An ionizing bar hangs over a conveyor between two end brackets. This one carries the right end and holds its aim, on either of two machine types.

Datum (mm): the pivot axis at the bar's end face, with x to the rear, y outward and z up.

- **Bar:** flat end face at y 0, with a 14.7 trunnion, 2.8 long. It turns ±25°, stopped by the clamp screw. Its back sweeps a 15 radius.
- **Clamp:** M4 screw at x −11, z 0, into a plate behind the bar's end wall.
- **Air fitting:** 11.5 diameter at x −25.5, standing out 21 and turning with the bar.
- **Machine A:** upright face at x 24, M4 holes at y 13.5 ± 3, z ±11.5.
- **Machine B:** level plate at z −24, one M4 hole at x −10.5, y 14.

The load is 3.7 N, up to 37 mm from the pivot. Expect 0 to 40 °C and 85% humidity. We need 3,000 a year.

The bracket must fit an upright face or a level plate, and let the bar turn and lock. Injection moulding in PA6-GF30 forms the hub and both feet in one shot; the glass limits creep under the screws.

- The 15 mm bore gives the trunnion 0.3 mm of play. The hub stands 1 mm proud, so the clamp presses it, not the side plate's rim, on the bar.
- Holding the aim takes 3.7 N × 37 mm = 137 N·mm. Two faces at 11 mm radius and 0.2 friction need 137 / (2 × 0.2 × 11) = 31 N from the screw.
- The front edge stops 14.5 mm from the pivot. At 25° the fitting comes to 25.5 × cos 25° − 5.75 = 17.4 mm, which leaves 2.9 mm.
- Foot slots about 4.5 × 11 mm let an M4 screw shift 3.5 mm either way along the bar.
- Pockets thin the side plate to 2.3 mm and the rear foot to about 1.5 mm, against sink marks.
- A tab reaches 10 mm over the bar's back, at least 0.4 mm clear.

CAD program (build123d, mm):

```python
"""Right bracket."""

from math import radians, tan
from build123d import *

DRAFT, LEAST_DRAFT = 1, 0.6
PIVOT_D = 15
CLAMP_R = 11
BRACKET_GAP, BRACKET_FACE, FOOT_OUT = 1, 5.5, 21
FRONT, REACH, FOOT_W, FOOT_T, SOLE_T = 14.5, 24, 32, 5, 4
SLOT_W, SLOT_L, SLOT_Y, SLOT_PITCH = 4.5, 11, 13.5, 23  # for M4
SOLE_SLOTS, SOLE_END = (-10.5, 9.5), 14
TAB_X, TAB_L, TAB_W, TAB_T = 15.3, 10, 7.5, 6.5
INDEX_AT, INDEX_D = (-6.5, -3.2), 1.6
UP = (Align.CENTER, Align.CENTER, Align.MIN)
DOWN = (Align.CENTER, Align.CENTER, Align.MAX)
FROM_X = (Align.MIN, Align.CENTER)


def bracket_outline():
    half = FOOT_W / 2
    with BuildSketch() as outline:
        Polygon((-FRONT, -REACH), (SOLE_END, -REACH), (REACH, -half), (REACH, half), (-FRONT, half), align=None)
        fillet(outline.vertices().group_by(Axis.X)[0].sort_by(Axis.Y)[-1], 7)
    return outline.sketch


def rear_foot_pockets():
    back, rows = Plane.YZ.offset(REACH), (-SLOT_PITCH / 2, SLOT_PITCH / 2)
    with BuildPart() as pockets:
        with BuildSketch(back):
            with Locations((-11, 0)):
                Rectangle(15.5, 14)
            with Locations((-3, 0)):
                Rectangle(4.5, TAB_W, mode=Mode.SUBTRACT)
            with Locations(*[(-4.8, z) for z in rows]):
                Rectangle(3.2, 5.5)
        extrude(amount=1.6 - FOOT_T, taper=DRAFT)
        with BuildSketch(back), Locations((2.5, 0)):
            Rectangle(TAB_L + 1.5, TAB_W - 3)
        extrude(amount=TAB_X + 2 - REACH, taper=DRAFT)
        with BuildSketch(back), Locations(*[(-SLOT_Y, z) for z in rows]):
            SlotOverall(SLOT_L + 0.2, SLOT_W + 0.2)
        extrude(amount=-FOOT_T, taper=DRAFT)
    return pockets.part


def side_foot_slots():
    with BuildPart() as slots:
        with BuildSketch(Plane.XY.offset(-REACH)), Locations(*[(x, -SLOT_Y) for x in SOLE_SLOTS]):
            SlotOverall(SLOT_L + 0.2, SLOT_W + 0.2, rotation=90)
        extrude(amount=SOLE_T + 0.5, taper=DRAFT)
    return slots.part


def make_left_bracket():
    inside, back, sole = Plane.XZ.offset(BRACKET_GAP), Plane.YZ.offset(REACH), Plane.XY.offset(-REACH)
    with BuildPart() as bracket:
        with BuildSketch(inside):
            add(bracket_outline())
        extrude(amount=BRACKET_FACE - BRACKET_GAP, taper=DRAFT)
        fillet(bracket.edges().group_by(Axis.Y)[0], 0.8)
        with BuildPart() as rear_foot:
            with BuildSketch(inside), Locations((REACH, 0)):
                Rectangle(2 * FOOT_T, FOOT_W)
            extrude(amount=FOOT_OUT - BRACKET_GAP, taper=LEAST_DRAFT)
            fillet(rear_foot.edges().group_by(Axis.Y)[0].filter_by(Axis.X), 5)
            split(bisect_by=back, keep=Keep.BOTTOM)
        with BuildPart() as side_foot:
            with BuildSketch(inside), Locations(((SOLE_END - FRONT) / 2, -REACH)):
                Rectangle(SOLE_END + FRONT, 2 * (SOLE_T + (SLOT_Y - BRACKET_GAP) * tan(radians(LEAST_DRAFT))))
            extrude(amount=FOOT_OUT - BRACKET_GAP, taper=LEAST_DRAFT)
            fillet(side_foot.edges().group_by(Axis.Y)[0].filter_by(Axis.Z), 4)
            split(bisect_by=sole)
        with BuildSketch(inside):
            offset(bracket_outline(), -2)
            with Locations((REACH, 0)):
                Rectangle(2 * FOOT_T, 2 * REACH, mode=Mode.SUBTRACT)
        extrude(amount=2.2, mode=Mode.SUBTRACT)
        with BuildSketch(Plane.XZ.offset(BRACKET_FACE - 1)):  # the hub bears on the end cap
            Circle(PIVOT_D / 2 + 2)
            Rectangle(FRONT - 0.3, 8, align=(Align.MAX, Align.CENTER))
        extrude(amount=1 - BRACKET_FACE, taper=DRAFT)
        with BuildPart() as tab:  # reaches over the bar's back
            with BuildSketch(Plane.XZ.offset(BRACKET_FACE - 1)), Locations((TAB_X, 0)):
                Rectangle(TAB_T, TAB_W, align=FROM_X)
            extrude(amount=1 - BRACKET_FACE - TAB_L, taper=DRAFT)
            chamfer(tab.edges().group_by(Axis.Y)[-1].sort_by(Axis.X)[-1], 3.8)
        add([rear_foot_pockets(), side_foot_slots()], mode=Mode.SUBTRACT)
        with Locations((*INDEX_AT, FOOT_W / 2)):  # index dot
            Cylinder(INDEX_D / 2, 0.25, align=DOWN, mode=Mode.SUBTRACT)
        with Locations(Plane.XZ):
            Cone(PIVOT_D / 2, PIVOT_D / 2 + 0.1, BRACKET_FACE, align=UP, mode=Mode.SUBTRACT)
            with Locations((-CLAMP_R, 0)):
                Cone(2.1, 2.2, BRACKET_FACE, align=UP, mode=Mode.SUBTRACT)
    return bracket.part


result = mirror(make_left_bracket(), Plane.XZ)
```
